A robot vacuum's dust bin has a removable filter at its rear outlet, and this frame holds the filter's layers together. From the dusty side they are a mesh of 0.3 mm, foam of 3 mm and a pleated pack of 9.7 mm; the pack measures 96.7 × 45.7 mm. Taking the middle of the frame's lower edge on the outlet side as datum, two rails in the bin leave it 100.6 mm of width and 14.6 mm of depth, and cover its dusty face beyond 47 mm from the middle. On the outlet side a foam gasket of 100 × 49 mm, glued to the pack, presses round an opening of 90 × 39 mm. Users lift the filter out and knock it clean. The yearly number is 30,000, and air should meet as little plastic as possible.

The layers go in from the outlet side, so the frame is a tray with a barred floor toward the dust. Injection moulding makes walls and bars at once, and ABS survives being knocked out over a waste bin.

The tray measures 100 × 49 mm and is 14.5 mm deep, which leaves a little play in the rails. Its walls and floor are 1.5 mm thick. Inside, 13 mm of depth takes the three layers exactly: 0.3 + 3 + 9.7 mm. The pleated pack thus ends flush with the tray's edge, where the gasket meets it. The walls alone wouldn't hold the layers: the pack has 0.15 mm of play on each side, and could fall out when the tray is turned open side down. The gasket is therefore glued all round to the tray's 1.5 mm edge as well as to the pack, and so keeps all three layers in. They can't be changed singly after that; a worn filter is replaced whole, with its frame.

Eight windows of 21 × 19.5 mm open the floor, with bars of 2.5 mm between them. Together they free about 3,250 of 4,900 mm², two thirds of the face. The outermost end 45.75 mm from the middle, so the rails cover none of them. The walls lean by 0.55° to leave the mould.

The model, in CadQuery:

```python
"""Filter frame; y is up as it stands in the bin, and z runs from its outlet side toward the dust."""

import cadquery as cq

DEEP_DRAFT = 0.55
FILTER_Y, FILTER_H, FILTER_D = 50, 49, 14.5


def filter_plan(inset):
    return (
        cq.Sketch()
        .rect(2 * (FILTER_Y - inset), FILTER_H - 2 * inset)
        .vertices()
        .fillet(3.5 - inset)
    )


def plane_at(z):
    return cq.Workplane("XY", origin=(0, FILTER_H / 2, z))


tray = plane_at(0).placeSketch(filter_plan(0)).extrude(FILTER_D, taper=DEEP_DRAFT)

# the gasket is glued to the edge left at z = 0, and to the pack
pocket = plane_at(0).placeSketch(filter_plan(1.5)).extrude(FILTER_D - 1.5, taper=DEEP_DRAFT)

# lower and upper row of windows
windows = (
    cq.Sketch()
    .rarray(23.5, 22, 4, 2)
    .rect(21, 19.5)
    .reset()
    .vertices()
    .fillet(2)
)

result = tray.cut(pocket).cut(plane_at(FILTER_D - 1.5).placeSketch(windows).extrude(1.5))
```
